- Carries torque from a gearmotor's shaft to a wheel hub and closes the hub's outer end.
- Datum: the hub's outer face; distances outward.
- Hub: bore 46.98 mm, outside 59 mm, four M3 threads on a 53 mm circle. Fixed parts inside it end at -2 mm.
- Shaft: 8 mm, ending at 11.5 mm. Its 3 mm key stands 1.2 mm proud, from -1.1 to 10.9 mm. The shaft must not carry wheel load.
- The rim's web lies flat against this part at 3.5 mm. It has a 16 mm centre hole and four M3 screws on a 32 mm circle.
- A cap outside leaves room up to 12 mm within a 16.2 mm circle.
- Peak torque 7 N m, both ways. 120 a year.

Torque at the key decides this part. At 7 N m the key pushes with 7000 / 4.6 = 1520 N. Through the disc alone it would bear on 4.6 × 1.2 mm with 276 MPa, which is the yield strength of 6061-T6, with nothing in reserve. An outer boss, 8 mm long, brings the whole key into use: 12 × 1.2 mm, 106 MPa.

The boss is 15.9 mm across, so it also centres the rim. A spigot, 46.93 mm across and 1.5 long, centres the flange in the hub and stays 0.5 mm clear of the fixed parts. The bore slides on the shaft, so the hub keeps the wheel load.

The disc is 62 mm across and 3.5 thick. The hub screws are countersunk, so the rim lies flat. Disc and spigot together give the rim's screws 5 mm of thread. It is turned in 6061-T6, then drilled; the keyway is broached.

The part in FreeCAD (millimetres):

```python
"""Drive flange. Slides on the keyed shaft, which carries the torque and none of the wheel's load.
z runs outward along the axle from the middle of the tyre; the hub's outer face, the brief's datum, is at z = 21.5."""

import math
import FreeCAD as App
import Part
from FreeCAD import Vector

CLEAR = {3: 3.4, 4: 4.5, 5: 5.5, 6: 6.6}
SINK_D = 6.9  # ISO 10642 M3 head
LEAD_IN = 0.3
HUB_GRIP = 0.02
RIM_Z = 28
RIM_WEB = 3
CAP_SCREW_R = 16
SHAFT_D = 8
KEY = (3, 3, 12)
KEYWAY = 1.4
OUTER_BEARING = (35, 47, 7)
AXLE_END = 19.5
HUB_END = 21.5
HUB_FACE = RIM_Z - RIM_WEB
BOSS_END = 33
FLANGE_R = 31
FLANGE_SCREW_R = 26.5
OUTER_SEAT_R = (OUTER_BEARING[1] - HUB_GRIP) / 2
FLANGE_BACK, SPIGOT_R = AXLE_END + 0.5, OUTER_SEAT_R - 0.025
FLANGE_OUTSIDE = [(SPIGOT_R - LEAD_IN, FLANGE_BACK), (SPIGOT_R, FLANGE_BACK + LEAD_IN), (SPIGOT_R, HUB_END), (FLANGE_R, HUB_END), (FLANGE_R, HUB_FACE - 0.5), (FLANGE_R - 0.5, HUB_FACE),
                  (7.95, HUB_FACE), (7.95, BOSS_END - 0.5), (7.45, BOSS_END)]


def sin(angle):
    return math.sin(math.radians(angle))


def cos(angle):
    return math.cos(math.radians(angle))


def polar(radius, angle):
    return Vector(radius * cos(angle), radius * sin(angle), 0)


def ring_of(radius, count=4, start=45):
    return [tuple(polar(radius, start + 360 * k / count))[:2] for k in range(count)]


def holes(points, diameter):
    return [Part.makeCylinder(diameter / 2, BOSS_END, Vector(x, y, 0)) for x, y in points]


def countersunk(points):
    """Clearance holes with 90 degree countersinks in the hub face."""
    sink = (SINK_D - CLEAR[3]) / 2
    cones = [Part.makeCone(CLEAR[3] / 2, SINK_D / 2, sink, Vector(x, y, HUB_FACE - sink)) for x, y in points]
    return [hole.fuse(cone) for hole, cone in zip(holes(points, CLEAR[3]), cones)]


def turned(points):
    """A closed outline of (radius, z) points, revolved about the axle."""
    corners = [Vector(r, 0, z) for r, z in points]
    face = Part.Face(Part.makePolygon(corners + corners[:1]))
    return face.revolve(Vector(0, 0, 0), Vector(0, 0, 1), 360)


FLANGE_SCREWS = ring_of(FLANGE_SCREW_R, start=0)

part = turned([(SHAFT_D / 2, FLANGE_BACK), *FLANGE_OUTSIDE, (SHAFT_D / 2, BOSS_END)])
key_width = KEY[0] + 0.02
part = part.cut(Part.makeBox(SHAFT_D / 2 + KEYWAY, key_width, 2 * BOSS_END, Vector(0, -key_width / 2, 0)))
part = part.cut(holes(ring_of(CAP_SCREW_R), 3))
part = part.cut(countersunk(FLANGE_SCREWS))

result = part.removeSplitter()
Part.show(result)
```
